Inside a toy dog's face, the yoke that rolls the eyes lies in two open half bearings. This part closes them from behind. Datum: the middle of the yoke's axis, x across, y up. The seating plane passes through the axis.

- Yoke: 3 mm acetal shaft, with a 4.2 mm collar within 1.55 mm of the middle; it rolls freely 15° each way. Its crank, 2 mm wide, stands up from the collar and leans 15 to 45° back as it rolls
- Face bearings: from 1.7 to 3.4 mm either side of the middle
- Face boss: 4.2 mm across, level with the seating plane, at x -1.8, y -6.8, for a 2 mm screw with a 3.8 mm head
- Eye link: a strip at x 1.2 to 2.7, pinned to the crank 5.3 mm from the yoke's axis and running back and down from there, never nearer the axis than 3.2 mm; it must stay free
- Mouth piece: its heel's top edge is at y -9.15, 0.1 mm in front of the seating plane. It must stay in even if its cement fails, since it shuts in a magnet that lies in front of the heel.

Eye loads are slight. 200,000 a year.

Two jobs fit in one small plate, held by one screw. At its top, two half-round lugs close the bearings. At its foot, the plate reaches to y -10.3, over the top edge of the mouth piece's heel by about 1.1 mm, so the heel cannot back out.

The lugs have half bores for a 3.25 mm circle, 0.25 mm over the shaft, with a lead-in on the upper lips. Between them a gap 3.4 mm wide clears the yoke's collar and crank. The lugs reach 2.9 mm from the axis, which leaves 0.3 mm to the link.

The plate is 2.9 mm thick, which leaves about 1.3 mm behind the shaft. The screw's head ends at x 0.1, 1.1 mm from the link, so the driver can pass beside it.

Acetal is chosen because the shaft rubs here and the plate needs no cement. The shaft is acetal too, and that pair wears faster and squeaks more readily than acetal on another plastic; it will do here only because the eye loads are slight. It is injection moulded and parted at the seating face. A hump on the mould's core forms both half bores, so they share one axis.

CAD program (CadQuery, mm):

```python
"""Eye retainer. Closes the yoke's two seats, and backs the mouth piece; the yoke's axis is its x."""

import math
import cadquery as cq

PLAY = 0.25
BOSS_D = 4.2
SCREW_CLEAR = 2.3
SLIP = 0.2
EYE_Y = 19
YOKE_D, YOKE_SEAT, RETAINER_T, RETAINER_SCREW = 3, (1.7, 3.4), 2.9, (-1.8, 12.2)  # the screw stands beside the link's way
POCKET_TOP = 10


def toward(angle, length=1.0):
    return cq.Vector(length * math.cos(math.radians(angle)), length * math.sin(math.radians(angle)))


def yoke_way():
    """The retainer's half bores, with a lead-in on their upper lips."""
    r = (YOKE_D + PLAY) / 2
    end = toward(180 + 145, r)
    lip = end + toward(55, 2)
    return (
        cq.Workplane("YZ")
        .moveTo(-r, 0)
        .threePointArc(toward(180 + 145 / 2, r), end)
        .lineTo(lip.x, lip.y)
        .lineTo(-r, 1)
        .close()
        .extrude(YOKE_SEAT[1] + SLIP / 2, both=True)
    )


screw, foot = (RETAINER_SCREW[0], RETAINER_SCREW[1] - EYE_Y), POCKET_TOP - 1.3 - EYE_Y

seat = (
    cq.Workplane("YZ")
    .workplane(offset=YOKE_SEAT[0])
    .moveTo(-RETAINER_T, 0)
    .threePointArc((0, -RETAINER_T), (RETAINER_T, 0))
    .close()
    .extrude(YOKE_SEAT[1] - YOKE_SEAT[0])
)
plate = (
    cq.Workplane("XY")
    .center(0, foot / 2)
    .rect(2 * YOKE_SEAT[1], -foot)
    .extrude(-RETAINER_T)
    .edges("|Z")
    .edges("<Y")
    .fillet(1)
)
gap = cq.Workplane("XY").rect(2 * YOKE_SEAT[0], YOKE_D + 1.2 + 2 * PLAY).extrude(-RETAINER_T)
boss = cq.Workplane("XY").pushPoints([screw]).circle(BOSS_D / 2 + 0.1).extrude(-RETAINER_T)
screw_hole = cq.Workplane("XY").pushPoints([screw]).circle(SCREW_CLEAR / 2).extrude(-RETAINER_T)

result = (
    plate.cut(gap)
    .union(boss)
    .union(seat)
    .union(seat.mirror("YZ"))
    .cut(screw_hole)
    .cut(yoke_way())
)
```
